Inside the 26 mm hub of a moulded rubber pump impeller, this core passes 1.5 N m from the shaft to the rubber. The shaft end is 11.96 mm across with one flat 4.8 mm from its axis, and the core must slide on and off it by hand; a 3.2 mm thick washer of 13.6 mm bore bears on each end, and core and washers together need some float in a chamber 22.2 mm deep. It works in sea water and is thrown away with the impeller after a season; the pumps take 2,000 a year.

Since it lasts only as long as its rubber, free-cutting brass C360 is good enough in sea water. It is drilled, knurled and parted from bar, then broached; the bore runs right through so that the broach can pass.

The bore is 12.04 mm with its flat at 4.9 mm, giving 0.08 mm of play on the diameter and 0.1 at the flat. If half of the flat carries the torque, the peak pressure is 3 × 1,500 / (15 × 3.57²) = 24 MPa, low for brass.

A 20 mm outside leaves 3 mm of rubber in the hub. Over 15 mm of length the bond sees 1,500 / (2π × 10² × 15) = 0.16 MPa, and the knurl helps it hold. With two 3.2 mm washers that length leaves 0.8 mm of float.

The model, in CadQuery:

```python
"""Impeller insert. Its skin is knurled for the bond, and its flatted bore takes the torque from the shaft."""

import math

import cadquery as cq

insert_d, insert_l, insert_bore, insert_flat = 20, 15, 12.04, 4.9
half_flat = math.sqrt((insert_bore / 2) ** 2 - insert_flat**2)

bore = (
    cq.Workplane("XY")
    .moveTo(-half_flat, insert_flat)
    .threePointArc((0, -insert_bore / 2), (half_flat, insert_flat))
    .close()
    .extrude(insert_l)
)

insert = cq.Workplane("XY").circle(insert_d / 2).extrude(insert_l).cut(bore)

result = insert
```
